This is the top cover of a 129 g toy quadcopter with rotors at (±80, ±80) mm, 100,000 a year; heights count from the seam, where the lower shell's 1 mm tongue stands 0.43 mm inside the outline. Screws of 1.7 mm rise from below at +16.7, −23.5 and −57 along each arm (from the rotor, outward positive) and at (±10.5, −27), (±27, 9.5) and (0, 33.5) on the body; each arm's drive carrier has 1.8 mm posts at ±11.5 across the arm, 2.5 high, one at +11.5 along it that ends level with the seam, and a screw eye at −23.5 topping out at −2.5, and each guard has 4 mm pegs 7.6 from the rotor at ±72°, ending at +4.6, with 1.7 mm screws down through them to +1.2. It also holds down a lamp at −40 (top −3.8) and, on the body, a slide switch at (−23.85, 0) (top +0.95), keeps the 7.8 mm flange of a nose insert (axis at x 0, −6.6 high; back at y −26.4) from sliding inward, drops over a drive sleeve of up to 3.8 mm at each rotor, stays under propeller hubs at +7, clears wires at +15 in the middle, lets cooling air in, and must survive crashes without trimmed feed marks.

Crashes and low mass lead to polypropylene, injection moulded with a 0.8 mm skin that flexes and springs back. The crown stands 22 mm above the seam at the centre, over the wires, and falls to 6 mm at the heads, 1 mm under the propeller hubs.

A rebate takes the lower shell's tongue with 0.03 mm of play, so the thin edges support each other. The carrier's posts press into 1.72 mm sockets; with the boss on the screw eye and a rib on the outer post they hold the drive at four places. The guards' pegs drop into 4.2 mm recesses with screw pilots below, so the pegs help the screws against a sideways knock. A thin finger reaches down between the lamp's leads.

Twelve slots on each arm and seven on each head admit air. They all face upward, so the tool halves form them without slides. The feed is a pin gate at the centre of the crown: it tears off by itself, and the four arms fill alike.

The part in CadQuery (millimetres):

```python
"""Upper shell."""

import math
import cadquery as cq

ROTOR_PITCH = 160
REACH = ROTOR_PITCH / math.sqrt(2)  # from the centre to a rotor
ARM_ANGLES = {"front left": 315, "front right": 225, "rear right": 135, "rear left": 45}
SEAM = 75  # where the shells meet, above the floor
SHELL_WALL, WALL = 0.8, 0.9  # the skin of both shells; ribs and bosses
DRAFT = 1
LIP_H = 1
LIP_STEP = SHELL_WALL / 2
HEAD_R, HEAD_RISE, HEAD_DROP = 15, 6, 8
NOSE, FLANK = 35.5, 27
TAIL = 37
ARM_RIM = [(60, 12.6), (78, 10), (92, 9), (99, 10), (103, 11.6), (107, 13.7), (REACH, HEAD_R), (119, 13.7)]
ROOT_RIMS = {"nose": (NOSE, (30.5, 19.3), (41, 15.5)), "tail": (TAIL, (42, 15.8)), "flank": (FLANK, (32, 16.6))}
CROWN = [(0, 22), (25, 19.4), (50, 14.1), (70, 10), (90, 7), (102, HEAD_RISE), (130, HEAD_RISE)]
KEEL = [(0, 17), (25, 17), (50, 13.7), (70, 10.7), (90, 8.6), (102, HEAD_DROP), (130, HEAD_DROP)]
TOP_FULLNESS = [(45, 2.2), (85, 2.3), (103, 3.2), (130, 3.2)]  # 2 is an ellipse, more is squarer
SIDE_FULLNESS = [(0, 2.2), (85, 2.2), (103, 3.2), (130, 3.2)]
WAIST_FULLNESS, TAIL_FULLNESS = 1.3, 1.6
LUG_X = 16.7
LUG_R = 2.7
LUG_HIGH = 79.6
RAKE = 0.005  # the crown rises toward the tail by this share a millimetre
STATIONS = [*range(0, 85, 6), 89, 93, 96, 99, 102, 105, 108, 110.5, REACH]
VENT_W = 1.5
ARM_VENTS = [((-31.4 - 3.7 * k, 5.6 + 0.2 * k), (-30.8 - 3.5 * k, 7.9 + 0.5 * k)) for k in range(6)]
HEAD_VENT_W = 1.8
HEAD_VENTS = [((-15, 5.2), (-15, 8.5)), ((-10.4, 6.4), (-10.4, 10.2)), ((-5.8, 8), (-5.8, 12.3))]
MOTOR_VENT = ((-13, -2.4), (-13, 2.4))
PILOT_R = 0.675
BOSS_R = 1.8
WELL_WALL = 0.7
NECK_X, ROOT_X = -23.5, -57  # the two other shell screws of an arm
TAIL_SCREW_Y = 33.5
BODY_SCREWS = [(10.5, -27), (-10.5, -27), (27, 9.5), (-27, 9.5), (0, TAIL_SCREW_Y)]  # at nose, flanks and tail
PLAY = 0.1  # a side, between mouldings
POD_SEAT = 69.3
CARRIER_Z = POD_SEAT + WALL
TAIL_EYE_H = 2.3
POST_X = 11.5
POST_R = 0.9
SIDE_POSTS = [(0, POST_X), (0, -POST_X)]  # pressed into sockets of the upper shell
POST_DEPTH = 2.5
POST_PRESS = 0.08
SLEEVE_D = 3.5
GUARD_BOSS_CIRCLE, GUARD_BOSS_ANGLE = 7.6, 72
GUARD_BOSSES = [(GUARD_BOSS_CIRCLE * math.cos(math.radians(GUARD_BOSS_ANGLE)), s * GUARD_BOSS_CIRCLE * math.sin(math.radians(GUARD_BOSS_ANGLE))) for s in (1, -1)]
GUARD_PEG_R = 2
GUARD_PEG_Z = 79.6
EYE_Z = 68.4
EYE_BACK = -27.4
EYE_FLANGE_T = 1
LEDGE_Y = -24
SWITCH_X, SWITCH_Z = -22.1, 74.1  # its back, and its middle
SWITCH_W = 3.7
LENS_X = -40
LAMP_SEAT = 70.2
LAMP_D = 3
LAMP_FLANGE = 1
RIB_T = 0.7
ARMS = {name: cq.Location((0, 0, 0), (0, 0, 1), angle) * cq.Location((REACH, 0, 0)) for name, angle in ARM_ANGLES.items()}


def slope(degrees):
    return math.tan(math.radians(degrees))


def smooth(rows, x, level=False):
    """The value at x on a curve through rows (x, value) that never overshoots them."""
    x = min(max(x, rows[0][0]), rows[-1][0])
    rates = [(b[1] - a[1]) / (b[0] - a[0]) for a, b in zip(rows, rows[1:])]
    slopes = [0 if level else rates[0], *(2 * p * q / (p + q) if p * q > 0 else 0 for p, q in zip(rates, rates[1:])), rates[-1]]
    k = min(sum(row[0] <= x for row in rows), len(rows) - 1) - 1
    (x0, a), (x1, b) = rows[k], rows[k + 1]
    t = (x - x0) / (x1 - x0)
    return a + (b - a) * t * t * (3 - 2 * t) + (x1 - x0) * t * (1 - t) * ((1 - t) * slopes[k] - t * slopes[k + 1])


def on_arms(*spots):
    """The places of spots (x, y) on all four arms."""
    return [arm * cq.Location((x, y, 0)) for arm in ARMS.values() for x, y in spots]


def copies(part, places):
    """The part at each of the places."""
    return cq.Workplane("XY").newObject([part.val().moved(place) for place in places])


def pin(radius, start, end, draft=0.5):
    """A round pin along z that has its radius at its end, and widens toward its start."""
    height = abs(end - start)
    base, way = cq.Vector(0, 0, start), cq.Vector(0, 0, 1 if end > start else -1)
    if draft:
        return cq.Workplane(obj=cq.Solid.makeCone(radius + height * slope(draft), radius, height, base, way))
    return cq.Workplane(obj=cq.Solid.makeCylinder(radius, height, base, way))


def pilot(mouth, end):
    """The tapered hole for a thread-forming screw."""
    return pin(PILOT_R - abs(end - mouth) * slope(0.5), mouth, end)


def block(xs, ys, start, end, draft=0.5):
    """A rib or block along z that spans xs and ys at its end, and widens toward its start."""
    grow = abs(end - start) * slope(draft)
    (x0, x1), (y0, y1) = sorted(xs), sorted(ys)
    outlines = [
        cq.Wire.makePolygon([cq.Vector(*p) for p in ((x0 - g, y0 - g, z), (x1 + g, y0 - g, z), (x1 + g, y1 + g, z), (x0 - g, y1 + g, z))], close=True)
        for z, g in ((start, grow), (end, 0))
    ]
    return cq.Workplane(obj=cq.Solid.makeLoft(outlines, True))


def skin_section(side, station, up, wall):
    """Half a section of an arm, from its spine to the seam on that side, as (along, across, height) points.
    The contours are hyperbolas about the centre, so that each arm flows into its neighbours without a crease."""
    crotch, *root = ROOT_RIMS[side]
    rim = [(crotch / math.sqrt(2),) * 2, *root, *ARM_RIM]
    spread = [(a * a - b * b, a * b) for a, b in rim]
    width = lambda p: smooth(spread, abs(p), level=True)
    p = smooth([(a, a * a - b * b) for a, b in rim], station + rim[0][0] * max(1 - station / 80, 0) ** 2)
    edge = complex(p, 2 * width(p)) ** 0.5
    outward = 1j if station == REACH else (1j - (width(p + 1) - width(p - 1))) * edge.conjugate()
    span = edge - wall * outward / abs(outward) - station
    waist = TAIL_FULLNESS if side == "tail" and up > 0 else WAIST_FULLNESS
    rows = CROWN if up > 0 else KEEL

    def point(k, level=False):
        t = 1 - (1 - k) ** smooth(SIDE_FULLNESS, station)
        spot = station + (edge - station) * t
        square, far = spot * spot, abs(spot)
        along = math.sqrt(abs(square.real))
        share = 0 if level else 1 if k == 1 else min(square.imag / 2 / width(square.real), 1)
        high = smooth(rows, far, level=True)
        high -= wall * math.hypot(1, smooth(rows, far + 1, level=True) - high)
        high *= (1 - abs(share) ** smooth([(12, waist), *TOP_FULLNESS], along)) ** (1 / smooth(SIDE_FULLNESS, along))
        spot = station + span * t * (1 - slope(DRAFT) * high / abs(span))
        return spot.real, spot.imag, high

    return point


def skin(up, wall=0):
    """The solid above (up = 1) or below (-1) the seam, or what lies a wall's thickness inside it."""
    faces, steps, tiny = [], 10, 0.002
    for end, sign in (("nose", -1), ("tail", 1)):
        def placed(along, across, high):
            x, y = (along - across) / math.sqrt(2), sign * (along + across) / math.sqrt(2)
            rake = 1 + RAKE * y * max(1 - (abs(complex(x, y)) / 90) ** 2, 0) ** 2 if up > 0 else 1
            return cq.Vector(x, y, SEAM + up * high * rake)

        sections = []
        for station in STATIONS:
            halves = []
            for side, hand in ((end, 1), ("flank", -1)):
                point = skin_section(side, station, up, wall)
                at = lambda *k: placed(*(v * s for v, s in zip(point(*k), (1, hand, 1))))
                ways = [(at(tiny, True) - at(0, True)) * (1 / (tiny * steps)), (at(1) - at(1 - 10 * tiny)) * (1 / (10 * tiny * steps))]
                spots = [at(k / steps) for k in range(steps + 1)]
                if hand > 0:
                    spots, ways = spots[::-1], [way * -1 for way in ways[::-1]]
                halves.append(cq.Edge.makeSpline(spots, ways, parameters=list(range(steps + 1)), scale=False))
            sections.append(halves)
        arm = list(cq.Solid.makeLoft([cq.Wire.assembleEdges(halves) for halves in sections]).Faces())
        half, foot = sections[-1][1], placed(REACH, 0, 0)
        profile = cq.Wire.assembleEdges([half, cq.Edge.makeLine(half.endPoint(), foot), cq.Edge.makeLine(foot, half.startPoint())])
        tip = cq.Solid.revolve(cq.Face.makeFromWires(profile), 180, foot, foot + cq.Vector(0, 0, sign))
        arm += [face for face in tip.Faces() if face.geomType() != "PLANE"]
        faces += [*arm, *(face.mirror("YZ") for face in arm)]
    dome = cq.Shell.makeShell(faces)
    rim = [edge for edge in dome.Edges() if all(abs(edge.positionAt(t).z - SEAM) < 1e-4 for t in (0, 0.5, 1))]
    floor = cq.Face.makeFromWires(cq.Wire.assembleEdges(rim))
    return cq.Workplane(obj=cq.Solid.makeSolid(cq.Shell.makeShell([*dome.Faces(), floor])))


def rim(inset, z):
    """The shells' outline at the seam, drawn in all round, at height z."""
    return skin(1, inset).faces("%PLANE").val().outerWire().moved(cq.Location((0, 0, z - SEAM)))


def within_rim(inset, z0, z1):
    return cq.Workplane(obj=cq.Solid.extrudeLinear(cq.Face.makeFromWires(rim(inset, z0)), cq.Vector(0, 0, z1 - z0)))


def seam_screws():
    """The places of the screws whose bosses meet at the seam."""
    return [*on_arms((ROOT_X, 0)), *(cq.Location((x, y, 0)) for x, y in BODY_SCREWS)]


def slots(rows, width, z0, z1):
    """Upright slots on both sides of an arm."""
    plan = cq.Workplane("XY")
    for (x0, y0), (x1, y1) in rows:
        for side in (1, -1) if y0 > 0 else (1,):
            plan = plan.add(
                cq.Workplane("XY", origin=((x0 + x1) / 2, side * (y0 + y1) / 2, z0))
                .slot2D(math.hypot(x1 - x0, y1 - y0) + 0.4, width, math.degrees(math.atan2(side * (y1 - y0), x1 - x0)))
                .extrude(z1 - z0)
            )
    return plan


def lug(z):
    """The screw lug at the tip of a head, from the seam to z."""
    return pin(LUG_R - 0.1, SEAM, z, 1.5).edges(">Z").fillet(1.6)


def lead_in(radius, z, way):
    """The chamfer at a bore's mouth at z; way is the direction into the bore."""
    return cq.Workplane(obj=cq.Solid.makeCone(radius + 0.2, radius - 0.02, 0.33, cq.Vector(0, 0, z), cq.Vector(0, 0, way)))


top, recess_floor, rib = SEAM + 30, GUARD_PEG_Z - WALL, (-RIB_T / 2, RIB_T / 2)
finger = lambda root: block((LENS_X - LAMP_D / 2, LENS_X + LAMP_D / 2), rib, root, LAMP_SEAT + LAMP_FLANGE + PLAY)
guard_places = [cq.Location((x, y, 0)) for x, y in GUARD_BOSSES]
post_places = [cq.Location((x, y, 0)) for x, y in SIDE_POSTS]

# one arm's bosses, the sockets and the rib that hold its carrier, and the finger over its lamp
guard_boss = pin(GUARD_PEG_R + WALL, SEAM + HEAD_RISE + 1, recess_floor).union(pin(BOSS_R, GUARD_PEG_Z, SEAM + 0.5))
inside = (
    pin(BOSS_R, top, SEAM).translate((NECK_X, 0, 0))
    .union(copies(guard_boss, guard_places))
    .union(block((POST_X - POST_R, HEAD_R), (-WALL / 2, WALL / 2), top, SEAM))
    .union(finger(top))
)
for x, y in SIDE_POSTS:
    inside = (
        inside.union(pin(POST_R + WELL_WALL, SEAM + HEAD_RISE, SEAM + 0.2).translate((x, y, 0)))
        .union(block(rib, (y * 0.8, y * HEAD_R / POST_X), SEAM + HEAD_RISE, SEAM + LIP_H + 0.4))
    )

seam_boss = pin(BOSS_R - 0.1, top, SEAM).cut(pilot(SEAM, top))

room = (
    skin(1, SHELL_WALL)
    .cut(copies(inside, ARMS.values()))
    .cut(copies(seam_boss, seam_screws()))
    # ribs that hold switch and nose insert
    .cut(block((-FLANK - 1, SWITCH_X - 0.6), (-WALL / 2, WALL / 2), top, SWITCH_Z + SWITCH_W / 2 + 0.15))
    .cut(block((-0.45, 0.45), (-NOSE - 1, LEDGE_Y - 0.5), top, SEAM))
)
rebate = within_rim(LIP_STEP, SEAM - 1, SEAM + LIP_H + 0.2).cut(within_rim(SHELL_WALL + LIP_STEP, SEAM - 2, top))
neck_foot, socket_r = CARRIER_Z + TAIL_EYE_H, POST_R - POST_PRESS / 2

# one arm's
guard_hole = pin(GUARD_PEG_R + PLAY, top, GUARD_PEG_Z, 0).union(pin(PILOT_R, top, SEAM, 0))
socket = pin(socket_r, SEAM, SEAM + POST_DEPTH, 0).union(lead_in(socket_r, SEAM + 0.2, 1))
holes = (
    pilot(SEAM, LUG_HIGH - 0.7).translate((LUG_X, 0, 0))
    .union(pilot(neck_foot, SEAM + 5.9).translate((NECK_X, 0, 0)))
    .union(copies(guard_hole, guard_places))
    .union(copies(socket, post_places))
    .union(pin(SLEEVE_D / 2 + 0.8, top, SEAM, 0))
    .union(slots(ARM_VENTS, VENT_W, SEAM, top))
    .union(slots([*HEAD_VENTS, MOTOR_VENT], HEAD_VENT_W, SEAM, top))
)

neck = pin(BOSS_R - 0.05, SEAM + 1, neck_foot).translate((NECK_X, 0, 0))
shell = (
    skin(1)
    .union(copies(lug(LUG_HIGH), on_arms((LUG_X, 0))))
    .cut(room)
    .cut(rebate)
    .union(copies(neck.union(finger(SEAM)), ARMS.values()))
    .cut(copies(holes, ARMS.values()))
    .union(block((-0.4, 0.4), (EYE_BACK + EYE_FLANGE_T + 1.5 * PLAY, LEDGE_Y - 0.6), SEAM, EYE_Z + 1.5))
)

result = shell
```
